In a hand-cranked meat grinder a rotating knife shears meat off at the inner face of a perforated plate. That face is the datum.

- Plate: hardened to 52 HRC and ground flat; 5 mm holes between radii 10.5 and 22.9 mm.
- Drive: an 8 mm square with its corners turned to 10.5 mm, from 2 mm to past 8 mm off the plate. The knife slides on by hand.
- The auger's flat nose, 14 mm across, presses the knife on the plate from 8 mm away.
- Size 5 spares must interchange: 46 mm across. The chamber is 48 mm wide.
- Meat comes from the auger's side and must pass between the cutting edges.
- Torque: 11.4 N m in a jam. It cuts clockwise, seen from the auger.
- Wet, food contact, washed by hand.
- Yearly need: 100,000.

Edges that rub on hardened steel and get wet call for a hardenable stainless steel: 420, at 54 HRC. Investment casting gives the arms and the square hole in one go, and only the cutting face is ground afterwards.

Four arms leave wide gaps for the meat. At 46 mm across they just cover the outermost holes. Each narrows from 7.5 mm wide and 5 mm high inside the hub to 4.5 by 3.5 mm at the tip, and its leading side is bevelled at 60° to the plate, so grinding the flat face sharpens all four edges.

The 16 mm hub is 8 mm high and takes the auger's push. It is cut back 0.6 mm at the plate, so the pressure goes to the arms. The square hole is 8.3 mm, loose enough to slide on and to let the knife lie flat.

The part in CadQuery (millimetres):

```python
"""Knife."""

from math import radians, tan
import cadquery as cq

KNIFE_D, KNIFE_H, KNIFE_HUB_D, KNIFE_RELIEF, KNIFE_SQUARE = 46, 8, 16, 0.6, 8.3
BLADES, BLADE_ROOT, BLADE_TIP, BEVEL = 4, (5.5, 7.5, 5), (KNIFE_D / 2, 4.5, 3.5), 60  # radius, width, height


def knife_square(length=KNIFE_H):
    return cq.Workplane("XY").rect(KNIFE_SQUARE, KNIFE_SQUARE).extrude(length).edges("|Z").fillet(0.8)


edge = -BLADE_TIP[1] / 2


def blade_profile(width, height):
    return [(edge, 0), (edge + width, 0), (edge + width - 0.3, height), (edge + height / tan(radians(BEVEL)), height)]


blade = (
    cq.Workplane("YZ", origin=(BLADE_ROOT[0], 0, 0))
    .polyline(blade_profile(*BLADE_ROOT[1:]))
    .close()
    .workplane(offset=BLADE_TIP[0] - BLADE_ROOT[0])
    .polyline(blade_profile(*BLADE_TIP[1:]))
    .close()
    .loft()
    .intersect(cq.Workplane(obj=cq.Solid.makeCone(KNIFE_D / 2, KNIFE_D / 2 - 1, KNIFE_H)))
)

knife = cq.Workplane(obj=cq.Solid.makeCone(KNIFE_HUB_D / 2, KNIFE_HUB_D / 2 - 0.5, KNIFE_H))
for i in range(BLADES):
    knife = knife.union(blade.rotate((0, 0, 0), (0, 0, 1), i * 360 / BLADES))
knife = knife.cut(cq.Workplane("XY").circle(KNIFE_HUB_D / 2 + 0.3).extrude(KNIFE_RELIEF))
knife = knife.cut(knife_square())

result = knife
```
